Rear end shield of a servo motor; it fixes the shaft lengthwise and carries the encoder. Datum: shaft axis at the mounting face, x rearward, angles from +y.

- Housing: joint x = 50.3, bore 36.5 mm, O-ring seat included; winding ends at x = 47.4.
- Bearing: 22 mm outside, x = 51 to 58, may be 0.12 mm narrow. A clamp plate, 32.4 mm across, presses its front; M2 screws on 27 mm at 30°, 150°, 270°.
- Encoder sleeve: seat x = 59.6, bore 23.1 mm; M2 on 27 mm at 90°, 210°, 330°; dowel 1.45 x 1.2 at 0°.
- Cover: joint x = 57.8, centred on 34 mm; M2 on 40 mm at 28°, 152°, 211°, 329°.
- On 46 mm: M2.5 tie-screw heads at x = 56, 135° and 315°; M4 key access at 45° and 225°.
- A hub's 11 mm nose turns inside.

Loads: 48 N across, 89 N rearward. 100,000 a year.

Nearly every face here locates something, so the bracket is die-cast in A380 and turned from both sides.

The 22 mm seat ends at a lip with a 19.5 mm bore, which takes the rearward thrust and clears the hub. The plate's seat lies at x = 51.15, so the bearing stands 0.15 mm proud. Even a ring 0.12 mm narrow is still clamped.

In front, a spigot of 36.46 mm, 2.8 mm long, centres the bracket in the housing. At the rear, stepped pilots of 34 and 23 mm centre the cover and the encoder sleeve.

Between the 26.4 mm bearing boss and the rim, pockets leave six 2 mm ribs and a floor 3.2 mm thick, which keeps the casting's walls even. Small bosses carry the six M2 threads on the 27 mm circle. Two corners are stepped down to x = 56 for the tie-screw heads, and the other two are scooped for the M4 key.

The model, in CadQuery:

```python
"""Rear bracket."""

import math
import cadquery as cq

CORNER_R = 2.5
HOLE_CIRCLE = 46
CORNER = HOLE_CIRCLE / 2 * math.cos(math.radians(45))
TIE_HOLES = [(-CORNER, CORNER), (CORNER, -CORNER)]
STOCK = 0.4  # on machined faces
LEAD_IN = 0.3
SHORT_DRAFT = 1.5
POCKET_DRAFT = 5
SPIGOT_H, SPIGOT_WALL, SPIGOT_PLAY = 2.8, 1.4, 0.04  # the play is on diameter, in the housing's bore
BODY_END = 50.3
RELIEF_R, RELIEF_EDGE_R = 3.2, 0.5  # at the housing joint; room for the key of the M4 mounting screws
TIE_CLEAR_D = 2.9
STATOR_D = 36.5
REAR_BEARING = (8, 22, 7)
REAR_BEARING_AT = 51
REAR_BEARING_END = REAR_BEARING_AT + REAR_BEARING[2]
BEARING_PLATE, BEARING_NIP = (32.4, 19.5, 1.5), 0.15  # the rear outer ring stands this far proud of its seat, so that the plate clamps even the narrowest (ISO 492: 0 / -0.12)
PLATE_SCREW_ANGLES = (30, 150, 270)
BRACKET_STEP, BRACKET_END = 56, 57.8
BRACKET_HALF = 19.95
BRACKET_FLOOR, REAR_BOSS_D, REAR_LIP_D = 56.4, 26.4, 19.5
RIB_T, RIBS, SCREW_BOSS_D = 2, 6, 4.4
COVER_PILOT_D, COVER_PILOT_END = 34, 59.6
CARRIER_PILOT_D, CARRIER_PILOT_END = 23, 60.8
BOARD_SCREW_D = 2
BOARD_SCREW_CIRCLE = 27
BOARD_SCREW_ANGLES = (90, 210, 330)
DOWEL_H = 1.2
DOWEL_HOLE_D = 1.5
DOWEL_ANGLES = (0, 180)
BOSS_TOP = 11.9
BOSS_SLOPE = 9.4
BOSS_INSET = 0.6
COVER_SCREW_D = 2
COVER_SCREW_CIRCLE = 40
COVER_SCREW_SEATS = {152: 79.8, 211: 78.4, 28: 79.8, 329: 78.4}  # angle round the shaft: x of the screw head's seat in the cover


def slope(degrees):
    return math.tan(math.radians(degrees))


def polar(diameter, degrees):
    return diameter / 2 * math.cos(math.radians(degrees)), diameter / 2 * math.sin(math.radians(degrees))


def across(x):
    """The plane across the shaft at x; its sketch coordinates are (y, z)."""
    return cq.Plane.named("YZ", (x, 0, 0))


def outline(x, corners):
    """A closed outline across the shaft at x, through corners (y, z) or (y, z, radius)."""
    face = cq.Face.makeFromWires(cq.Wire.makePolygon([cq.Vector(x, c[0], c[1]) for c in corners], close=True))
    for y, z, radius in (c for c in corners if len(c) == 3):
        corner = cq.Vector(x, y, z)
        nearest = min(face.Vertices(), key=lambda vertex: vertex.Center().sub(corner).Length)
        face = face.fillet2D(radius, [nearest])
    return face.outerWire()


def turned(profile):
    """A body of revolution from a profile of (place along the axis, diameter)."""
    return cq.Workplane("XY").polyline([(at, d / 2) for at, d in profile]).close().revolve(360, (0, 0, 0), (1, 0, 0))


def step(at, d, size=LEAD_IN, way=1):
    """The chamfered start of a diameter."""
    return [(at, d - 2 * size), (at + way * size, d)]


def cone(start, end, start_d, end_d):
    return turned([(start, 0), (start, start_d), (end, end_d), (end, 0)])


def copies(shape, spots):
    """The shape at each (y, z) round the shaft."""
    return cq.Workplane("XY").newObject([shape.val().translate(cq.Vector(0, y, z)) for y, z in spots])


def sector_pockets(mouth, floor, inner_r, outer_r):
    """The drafted pockets between an end shield's ribs."""
    half_angle = math.radians(180 / RIBS)
    sections = []
    for x in (mouth, floor):
        inset = abs(x - mouth) * slope(POCKET_DRAFT)
        apex = -(RIB_T / 2 + inset) / math.sin(half_angle)
        far, side = apex - 2 * outer_r * math.cos(half_angle), 2 * outer_r * math.sin(half_angle)
        sector = (
            cq.Sketch()
            .polygon([(apex, 0), (far, side), (far, -side), (apex, 0)])
            .circle(outer_r - inset, mode="i")
            .circle(inner_r + inset, mode="s")
        )
        face = sector.faces().val()
        face = face.fillet2D(1.2 - inset, face.Vertices())
        sections.append(face.outerWire().moved(cq.Location(across(x))))
    pocket = cq.Solid.makeLoft(sections, True)
    return cq.Workplane("XY").newObject(
        [pocket.rotate(cq.Vector(0, 0, 0), cq.Vector(1, 0, 0), k * 360 / RIBS) for k in range(RIBS)]
    )


SWING_D = 60  # clears the corners of the castings
REAR_SPIGOT_D, REAR_SPIGOT_AT = STATOR_D - SPIGOT_PLAY, BODY_END - SPIGOT_H
REAR_SPIGOT_PROFILE = [*step(REAR_SPIGOT_AT, REAR_SPIGOT_D), (BODY_END, REAR_SPIGOT_D)]
PLATE_SEAT = REAR_BEARING_AT + BEARING_NIP
PLATE_SEAT_D = BEARING_PLATE[0] + 0.6
REAR_SEAT_PROFILE = [(PLATE_SEAT, PLATE_SEAT_D), *step(PLATE_SEAT, REAR_BEARING[1], -LEAD_IN, -1), (REAR_BEARING_END, REAR_BEARING[1]),
                     (REAR_BEARING_END, REAR_LIP_D), (CARRIER_PILOT_END + 1, REAR_LIP_D)]
REAR_PILOTS_PROFILE = [*step(CARRIER_PILOT_END, CARRIER_PILOT_D, way=-1), (COVER_PILOT_END, CARRIER_PILOT_D), *step(COVER_PILOT_END, COVER_PILOT_D, way=-1),
                       (BRACKET_END, COVER_PILOT_D)]
BOARD_SCREWS, PLATE_SCREWS, DOWELS = ([polar(BOARD_SCREW_CIRCLE, turn) for turn in turns] for turns in (BOARD_SCREW_ANGLES, PLATE_SCREW_ANGLES, DOWEL_ANGLES))
DOWEL_DRILL_END = COVER_PILOT_END - DOWEL_H - LEAD_IN
COVER_SCREWS = [polar(COVER_SCREW_CIRCLE, turn) for turn in COVER_SCREW_SEATS]
COVER_THREAD_DEPTH, COVER_DRILL_DEPTH, M2_TAP_DRILL_D = 5.2, 6, 1.6


def bracket_section(x, tie_corners):
    """The housing's outline; behind the step, the two corners under the tie screws' heads are left off."""
    inset = (x - BODY_END) * slope(SHORT_DRAFT)
    half, edge, waist, ledge = BRACKET_HALF - inset, CORNER - RELIEF_R - inset, BRACKET_HALF - BOSS_INSET - inset, BOSS_TOP - inset
    relief = [(half, edge, RELIEF_EDGE_R), (edge, edge, RELIEF_R + inset), (edge, half, RELIEF_EDGE_R)]
    upper = [(-waist, half, CORNER_R)] if tie_corners else [(-edge, half), (-edge, edge + 2.2), (-edge - 3.3, ledge)]
    lower = [(half, -half, CORNER_R)] if tie_corners else [(edge, -half), (edge, -edge - 2.2), (edge + 2.2, -edge), (half, -edge)]
    return outline(x, [*relief, *upper, (-waist, ledge), (-half, BOSS_SLOPE - inset), *[(-y, -z, r) for y, z, r in relief], *lower])


def bracket_casting():
    face, front, rear, floor = BODY_END - STOCK, REAR_SPIGOT_AT - STOCK, CARRIER_PILOT_END + STOCK, REAR_BEARING_END - STOCK
    recess_d, seat = REAR_SPIGOT_D - 2 * SPIGOT_WALL, PLATE_SEAT - STOCK
    seat_d = recess_d - 2 * (seat - front) * slope(POCKET_DRAFT)
    body = cq.Solid.makeLoft([bracket_section(x, True) for x in (face, BRACKET_STEP)], True)
    back = cq.Solid.makeLoft([bracket_section(x, False) for x in (BRACKET_STEP, BRACKET_END + STOCK)], True)
    return (
        cq.Workplane(obj=body)
        .union(cq.Workplane(obj=back), clean=False)
        .union(cone(front, face, REAR_SPIGOT_D + STOCK, REAR_SPIGOT_D + 2 * STOCK), clean=False)
        .union(turned([(BRACKET_END, 0), (BRACKET_END, COVER_PILOT_D + 2 * STOCK), (COVER_PILOT_END + STOCK, COVER_PILOT_D + STOCK),
                       (COVER_PILOT_END + STOCK, CARRIER_PILOT_D + 2 * STOCK), (rear, CARRIER_PILOT_D + STOCK), (rear, 0)]), clean=False)
        .cut(turned([(front, 0), (front, recess_d), (seat, seat_d), (seat, REAR_BEARING[1] - STOCK), (floor, REAR_BEARING[1] - 3.5 * STOCK),
                     (floor, REAR_LIP_D - STOCK), (rear, REAR_LIP_D - 2 * STOCK), (rear, 0)]), clean=False)
        .cut(sector_pockets(seat, BRACKET_FLOOR, REAR_BOSS_D / 2, seat_d / 2 - 0.2), clean=False)
        .union(copies(cone(seat, BRACKET_END, SCREW_BOSS_D, SCREW_BOSS_D + 0.8), [*BOARD_SCREWS, *PLATE_SCREWS]), clean=False)
    )


tip = M2_TAP_DRILL_D / 2 / slope(70)
bracket = bracket_casting()
# spigot, plate seat and bearing seat
bracket = bracket.cut(turned([(45, 0), (45, SWING_D), (BODY_END, SWING_D), *REAR_SPIGOT_PROFILE[::-1], (REAR_SPIGOT_AT, PLATE_SEAT_D),
                              *REAR_SEAT_PROFILE, (CARRIER_PILOT_END + 1, 0)]), clean=False)
# pilots for the encoder housing and the cover
bracket = bracket.cut(turned([(65, 0), (CARRIER_PILOT_END, 0), *REAR_PILOTS_PROFILE, (BRACKET_END, SWING_D), (65, SWING_D)]), clean=False)

tie_holes = cq.Workplane(across(BODY_END)).pushPoints(TIE_HOLES).circle(TIE_CLEAR_D / 2).extrude(BRACKET_STEP - BODY_END)
screw_holes = (
    cq.Workplane(across(BODY_END))
    .pushPoints([*BOARD_SCREWS, *PLATE_SCREWS])
    .circle(BOARD_SCREW_D / 2)
    .extrude(COVER_PILOT_END - BODY_END)
)
bracket = bracket.cut(tie_holes, clean=False).cut(screw_holes, clean=False)

thread_end, drill_end = BRACKET_END - COVER_THREAD_DEPTH, BRACKET_END - COVER_DRILL_DEPTH
cover_hole = turned([(BRACKET_END, 0), (BRACKET_END, COVER_SCREW_D), (thread_end, COVER_SCREW_D), (thread_end, M2_TAP_DRILL_D), (drill_end, M2_TAP_DRILL_D),
                     (drill_end - tip, 0)])
bracket = bracket.cut(copies(cover_hole, COVER_SCREWS), clean=False)
bracket = bracket.cut(copies(cone(DOWEL_DRILL_END, COVER_PILOT_END, DOWEL_HOLE_D, DOWEL_HOLE_D), DOWELS[:1]), clean=False)

result = bracket
```
